This part closes the inner side of a humanoid robot's upper arm, where a drive would otherwise lie open towards the chest. It carries nothing but its own weight and the odd bump.

Take the shoulder centre as datum, with x outward, y fore and aft and z up. The drive is 80 mm in diameter on the z axis, from z = −102 to −164, and a cable loops beneath it at x = 0 down to z = −191. Above z = −102 a mounting cap of 45 mm radius is in the way. The cover rests against the arm beam, whose inner face is at x = −7 down to z = −172 and then slopes outward to x = 18 at z = −288. Two 3.4 mm holes pass through the beam at y = ±38, z = −189, open from the outer side. Nothing may reach further inboard than x = −60, or it meets the chest when the arm swings in. Two go into each robot, so 80 a year.

A light, curved cap at 80 a year suits sintered PA12. The loads are only bumps, so the wall is 2 mm.

The shell starts at z = −104, just under the mounting cap, and is open there. It reaches x = −45, which leaves at least 2 mm round the drive and 15 mm to the inboard limit. Below the drive there is only the cable loop, so the shell falls quickly towards the beam and closes at z = −197. A closed end keeps dirt out from below.

The open side is trimmed to the beam's face, including the start of its slope, so the cover seats without rocking.

Two bosses of 8 mm stand 9.5 mm off the beam at its holes. Their 2.3 mm pilots are 8.5 mm deep and blind, so tapping screws come through from the beam's outer side and the chest side stays free of heads.

The model, in FreeCAD:

```python
"""Arm inner cover."""

import math
import FreeCAD as App
import Part
from FreeCAD import Vector

TAPPING_PILOT = 2.3
BOSS = 8
LUG_X = (-7, 24)
ARM_TAPER, ARM_THIN = (-172, -288), 18
ARM_INNER_SCREWS = [(-38, -189), (38, -189)]
INBOARD_X = 2
PX = Vector(1, 0, 0)


def spline(points, start, end):
    """A cubic curve through points at unit steps, with the given derivatives at its ends."""
    last = len(points) - 1
    factors, terms = [0], [start]
    for i in range(1, last):
        factor = 1 / (4 - factors[-1])
        terms.append(((points[i + 1] - points[i - 1]) * 3 - terms[-1]) * factor)
        factors.append(factor)
    slopes = [end]
    for i in range(last - 1, -1, -1):
        slopes = [terms[i] - slopes[0] * factors[i]] + slopes
    poles = [points[0], points[0] + start * (1 / 3)]
    for i in range(1, last):
        poles.append(points[i] * 2 - points[i + 1] + (slopes[i] * 2 + slopes[i + 1]) * (1 / 3))
    poles += [points[-1] - end * (1 / 3), points[-1]]
    curve = Part.BSplineCurve()
    curve.buildFromPolesMultsKnots(poles, [4] + [1] * (last - 1) + [4], [float(i) for i in range(last + 1)], False, 3)
    return curve.toShape()


def section(x, w, h, n, mid):
    """The outline x below the joint: w to each side, from mid to h high. n: 2 is an ellipse, 6 nearly square."""
    high = h - mid
    fine = []
    for k in range(401):
        t = k * math.pi / 400
        rise = abs(math.sin(t)) ** (2 / n) if 0 < k < 400 else 0
        across = math.copysign(abs(math.cos(t)) ** (2 / n), math.cos(t))
        fine.append(Vector(INBOARD_X - mid - high * rise, -w * across, -x))
    run = [0]
    for a, b in zip(fine, fine[1:]):
        run.append(run[-1] + (b - a).Length)
    points = [fine[0]]
    for k in range(1, 14):
        s = run[-1] * k / 14
        i = sum(r <= s for r in run) - 1
        points.append(fine[i] + (fine[i + 1] - fine[i]) * ((s - run[i]) / (run[i + 1] - run[i])))
    points.append(fine[-1])
    way = PX * (run[-1] / 14)
    return Part.Wire([spline(points, way * -1, way), Part.LineSegment(fine[-1], fine[0]).toShape()])


def even(rows, count=20):
    """Rows at even steps, on curves that pass through the given ones and never overshoot them."""
    steps = [math.hypot(b[0] - a[0], max(abs(v - u) for u, v in zip(a[1:3], b[1:3]))) for a, b in zip(rows, rows[1:])]
    rates = [[(v - u) / h for u, v in zip(a, b)] for a, b, h in zip(rows, rows[1:], steps)]
    slopes = [rates[0], *([2 * p * q / (p + q) if p * q > 0 else 0 for p, q in zip(a, b)] for a, b in zip(rates, rates[1:])), rates[-1]]
    out = []
    for i in range(count):
        s, k = i * sum(steps) / (count - 1), 0
        while k < len(steps) - 1 and s > steps[k]:
            s, k = s - steps[k], k + 1
        t, h = s / steps[k], steps[k]
        out.append([(1 + 2 * t) * (1 - t) ** 2 * a + t * (1 - t) ** 2 * h * p + t * t * (3 - 2 * t) * b + t * t * (t - 1) * h * q for a, b, p, q in zip(rows[k], rows[k + 1], slopes[k], slopes[k + 1])])
    return out


def inset(rows, wall, ends):
    """The rows of the room inside a wall. ends: 1 where an end is shut, 0 where it is open."""
    out = []
    for k, (x, w, h, n) in enumerate(rows):
        a, b = rows[max(k - 1, 0)], rows[min(k + 1, len(rows) - 1)]
        slope = -(2 * (b[1] - a[1]) + b[2] - a[2]) / 3 / (b[0] - a[0])
        along, across = wall * slope / math.hypot(1, slope), wall / math.hypot(1, slope)
        out.append([x - along, w - across, h - across, n])
    for k, way, shut in ((0, 1, ends[0]), (-1, -1, ends[1])):
        out[k][0] = rows[k][0] + way * (wall if shut else -1)
    return out


def half_skin(rows, wall=0, ends=(0, 0)):
    """A limb cover's body from rows (x, half width, height, n), or the room inside it."""
    mid = 0
    if wall:
        rows, mid = inset(rows, wall, ends), -1
    return Part.makeLoft([section(*r, mid) for r in even(rows)], True, False, False, 8)


def rods(spots, d, length):
    """Cylinders that start at the spots and run against X."""
    return [Part.makeCylinder(d / 2, length, p - PX * length, PX) for p in spots]


def beam_wedge(taper, thin):
    """A beam as seen from the front."""
    x0, x1 = LUG_X
    outline = [(x0, 0), (x0, taper[0]), (thin, taper[1]), (thin, -600), (x1, -600), (x1, 0), (x0, 0)]
    face = Part.Face(Part.makePolygon([Vector(x, -100, z) for x, z in outline]))
    return face.extrude(Vector(0, 200, 0))


def inner_x(taper, thin, z):
    return LUG_X[0] + (thin - LUG_X[0]) * min(max((z - taper[0]) / (taper[1] - taper[0]), 0), 1)


def cover_spots(taper, thin, spots, inward=0):
    return [Vector(inner_x(taper, thin, z) + inward, y, z) for y, z in spots]


def make_arm_inner_cover():
    rows = [(104, 46, 46, 2.5), (116, 46, 47, 2.5), (168, 46, 46, 2.5), (180, 45, 34, 2.6), (192, 43, 16, 2.8), (197, 40, 9, 3)]
    part = half_skin(rows).cut(half_skin(rows, 2, (0, 1)))
    spots = cover_spots(ARM_TAPER, ARM_THIN, ARM_INNER_SCREWS, 1.5)
    part = part.multiFuse(rods(spots, BOSS, 11)).removeSplitter()
    for pilot in rods(spots, TAPPING_PILOT, 10):
        part = part.cut(pilot)
    part = part.cut(beam_wedge(ARM_TAPER, ARM_THIN)).removeSplitter()
    return max(part.Solids, key=lambda solid: solid.Volume)


result = make_arm_inner_cover()
Part.show(result)
```
